The frame side of a rover's motor wheel needs a cover that closes the motor and holds the main wheel bearing. It turns with the wheel.

Datum: the rim's inner face, with distances toward the frame positive.

- Rim: 84 mm bore, with six M4 threads on a 98 mm circle.
- Bearing: 35 mm outside, 17 bore, 10 wide, from 0 to 10. Its outer ring turns under the load and must be held both ways.
- Axle: a retaining ring 24 mm across stands just beyond the bearing.
- Room: motor leads begin at -8, the fixed arm at 16. A tyre ring leaves 113 mm across at the face.

A sill puts about 550 N radially on the bearing, and turning adds 65 N sideways. The motor's air gap is 0.5 mm, so the bearing must run true to the rim. Splash must stay out. We build 1,200 a year.

True running matters most, so the spigot and the bearing seat are turned in one chucking, from 6061-T6. The spigot is 7 long with 0.02 mm of radial play in the rim.

The bearing's outer ring turns under the load and would creep in a loose seat, so the seat is 0.025 mm under 35. A 2 mm lip stops the bearing on the frame side. Its 29 mm opening clears the retaining ring on the axle. On the motor side a 37 x 1.6 groove takes a circlip.

An O-ring groove 1.5 deep in the spigot squeezes a 2 mm cord by a quarter. The screws lie outside that seal.

The flange is only 2.5 thick and is milled back to six rounded ears, which reach 107 mm across and stay inside the tyre's ring. From there a cone rises to the bearing boss, which ends 12 mm from the rim's face, 4 mm short of the arm.

The model, in CadQuery:

```python
"""Inner cover. Its bearing locates the wheel: it lies between the lip and a circlip here, and between the collar and a circlip on the axle.
z runs away from the frame, from the middle of the tyre; the rim's inner face lies at z = -37."""

import math
import cadquery as cq

CLEAR = {3: 3.4, 4: 4.5, 5: 5.5, 8: 9}
LEAD_IN = 0.5
TYRE_W = 82
RIM_IN = -37
RIM_NECK_R = 42
SPIGOT_L, SPIGOT_WALL, SPIGOT_PLAY = 7, 4.5, 0.02
O_GROOVE_W = 2.7
O_GROOVE_DEPTH = 1.5
O_GROOVE_AT = 3.3
INNER_FLANGE_R, INNER_FLANGE_T = 44, 2.5
COVER_SCREW_R = 49
COVER_SCREWS = 6
COVER_EAR_R = 4.5
INNER_BOSS_R, INNER_BOSS_END, INNER_CONE_END, INNER_LIP_R = 21, -49, -43.5, 14.5
INNER_RING_R, INNER_RING_END = 24.5, -45.5
INNER_BEARING = (17, 35, 10)  # 6003
INNER_PRESS = 0.025
BORE_CLIP_GROOVE = (37, 1.6)
BORE_CLIP_LAND = 3


def turned(profile):
    """A body of revolution about z from (radius, z) points."""
    return cq.Workplane("XZ").polyline(profile).close().revolve(360, (0, 0, 0), (0, 1, 0))


def spigot(bore_r, face, way):
    """The outside of a cover's spigot from its end to the flange, with its lead-in."""
    r = bore_r - SPIGOT_PLAY
    return [(r - LEAD_IN, face + way * SPIGOT_L), (r, face + way * (SPIGOT_L - LEAD_IN)), (r, face)]


def o_ring_groove(bore_r, face, way):
    return (
        cq.Workplane("XY", origin=(0, 0, face + way * O_GROOVE_AT))
        .circle(bore_r + 1)
        .circle(bore_r - O_GROOVE_DEPTH)
        .extrude(O_GROOVE_W / 2, both=True)
    )


INNER_FACE, INNER_SEAT_END, INNER_BLANK_R = RIM_IN - INNER_FLANGE_T, RIM_IN - INNER_BEARING[2], COVER_SCREW_R + COVER_EAR_R + 0.5
INNER_SEAT_R, INNER_FLOOR = (INNER_BEARING[1] - INNER_PRESS) / 2, RIM_IN + BORE_CLIP_GROOVE[1] + BORE_CLIP_LAND
INNER_COVER_BACK = [*spigot(RIM_NECK_R, RIM_IN, 1), (INNER_BLANK_R, RIM_IN)]
INNER_COVER_FRONT = [(INNER_BLANK_R, INNER_FACE), (RIM_NECK_R - 3, INNER_FACE), (INNER_RING_R, INNER_CONE_END), (INNER_RING_R, INNER_RING_END), (INNER_BOSS_R, INNER_RING_END),
                     (INNER_BOSS_R, INNER_BOSS_END + 1), (INNER_BOSS_R - 1, INNER_BOSS_END)]
INNER_COVER_INSIDE = [(INNER_LIP_R, INNER_BOSS_END), (INNER_LIP_R, INNER_SEAT_END), (INNER_SEAT_R, INNER_SEAT_END), (INNER_SEAT_R, INNER_FLOOR - LEAD_IN), (INNER_SEAT_R + LEAD_IN, INNER_FLOOR),
                      (RIM_NECK_R - SPIGOT_WALL, INNER_FLOOR), (RIM_NECK_R - SPIGOT_WALL, RIM_IN + SPIGOT_L)]


def inner_cover_outline():
    """The flange with its six ears."""
    return (
        cq.Workplane("XY")
        .circle(INNER_FLANGE_R)
        .extrude(-TYRE_W)
        .union(
            cq.Workplane("XY")
            .polarArray(COVER_SCREW_R - COVER_EAR_R, 0, 360, COVER_SCREWS)
            .slot2D(4 * COVER_EAR_R, 2 * COVER_EAR_R)
            .extrude(-TYRE_W)
        )
        .edges("|Z")
        .filter(lambda e: abs(math.hypot(e.Center().x, e.Center().y) - INNER_FLANGE_R) < 0.01)
        .fillet(3.5)
    )


clip_groove = cq.Workplane("XY", origin=(0, 0, RIM_IN)).circle(BORE_CLIP_GROOVE[0] / 2).extrude(BORE_CLIP_GROOVE[1])
screw_holes = (
    cq.Workplane("XY")
    .polarArray(COVER_SCREW_R, 0, 360, COVER_SCREWS)
    .circle(CLEAR[4] / 2)
    .extrude(-TYRE_W)
)

cover = (
    turned(INNER_COVER_BACK + INNER_COVER_FRONT + INNER_COVER_INSIDE)
    .cut(clip_groove)
    .cut(o_ring_groove(RIM_NECK_R, RIM_IN, 1))
    .intersect(inner_cover_outline())
    .cut(screw_holes)
)

result = cover
```
